- Covers the belt clamp at each end of a robot's sliding arm stage; 600 a year.
- Datum: the stage's end face, 100 x 30 mm, and its mid-plane. Two M4 threads, 10 mm deep, lie on the mid-plane at ±45 mm.
- The clamp sits on the front face, from 4 to 98 mm below the end. Its screw heads reach 29.5 mm in front of the mid-plane.
- As the stage moves, the covered end passes behind a fixed plate whose face is 34 mm in front of the mid-plane.
- On one narrow side sits a buffer that reaches 15 mm in front of the mid-plane and must stay free to strike.
- On the same side a fixed guide block passes the covered end as the stage moves. It begins 4.6 mm outside the stage's narrow side and reaches 22 mm in front of the mid-plane.
- Another moving part passes close behind the stage, so nothing may stand out at the back.
- The stage accelerates at up to 20 m/s². People see this piece, and the robot is white.

Only 4.5 mm lies between the clamp's screw heads and the fixed plate, so the front has to be thin sheet. I use 1.5 mm DC01, laser-cut, bent, tumbled and powder-coated.

The front's outer face is 32 mm from the mid-plane, 2 clear of the passing plate. Its inner face is at 30.5, 1 clear of the screw heads. With the outer face at 31, the inner face would lie at 29.5, level with the heads, and the powder coat, about 0.1 thick, would make the cover touch them. With the coat on, about 0.9 is left to the heads and 1.9 to the passing plate. I would still check both gaps on the first set.

The cover is 100 high, which hides the clamp. Side flanges of 16 mm stiffen it and end 1 mm in front of the buffer. Inside them the width is 101, but they also end 1 mm in front of the 100 mm stage and don't reach round it, so the two screws alone place the cover. Outside them it is 104, which leaves 2.6 to the guide block.

The top folds back over the stage's end and takes two M4 screws at ±45. It stops 1 mm short of the back face. At about 0.2 kg and 20 m/s² the cover pulls with 4 N, so two screws are enough.

The part in CadQuery (millimetres):

```python
"""Stage end cover. z = 0 is the first stage's end."""

import cadquery as cq

M4_CLEAR = 4.5
COVER_T = 1.5
BUMPER_W = 30
STAGE_W = 100
STAGE_T = 30
END_COVER_H, END_COVER_Y, END_COVER_SCREWS = 100, -32, (-45, 45)  # the front clears the clamp's screw heads by 1 and the fixed plate by 2
END_COVER_SIDE = -BUMPER_W / 2 - 1  # its side flanges end in front of the rail's bumper
TAB_Z = -20

t, side, front = COVER_T, STAGE_W / 2 + 0.5 + COVER_T, END_COVER_Y
low_corner = (True, False, False)

# Front with its side flanges, bent to an inner radius of t
height = END_COVER_H - 2 * t - 0.5
depth = END_COVER_SIDE - front
channel_inside = (
    cq.Workplane("XY", origin=(0, front + t, t - END_COVER_H))
    .box(2 * (side - t), depth - t, height, centered=low_corner)
    .edges("|Z and <Y")
    .fillet(t)
)
channel = (
    cq.Workplane("XY", origin=(0, front, t - END_COVER_H))
    .box(2 * side, depth, height, centered=low_corner)
    .edges("|Z and <Y")
    .fillet(2 * t)
    .cut(channel_inside)
)

# Top with a tab that is bent down onto the front
width = 2 * (side - 2 * t - 0.5)
length = STAGE_T / 2 - 1 - front
top_inside = (
    cq.Workplane("XY", origin=(0, front + t, TAB_Z))
    .box(width, length - t, -TAB_Z, centered=low_corner)
    .edges("|X and <Y and >Z")
    .fillet(t)
)
top = (
    cq.Workplane("XY", origin=(0, front, TAB_Z))
    .box(width, length, t - TAB_Z, centered=low_corner)
    .edges("|X and <Y and >Z")
    .fillet(2 * t)
    .cut(top_inside)
)

cover = channel.union(top)

# Clearance holes for screws
screw_holes = (
    cq.Workplane("XY")
    .pushPoints([(x, 0) for x in END_COVER_SCREWS])
    .circle(M4_CLEAR / 2)
    .extrude(t)
)

result = cover.cut(screw_holes)
```
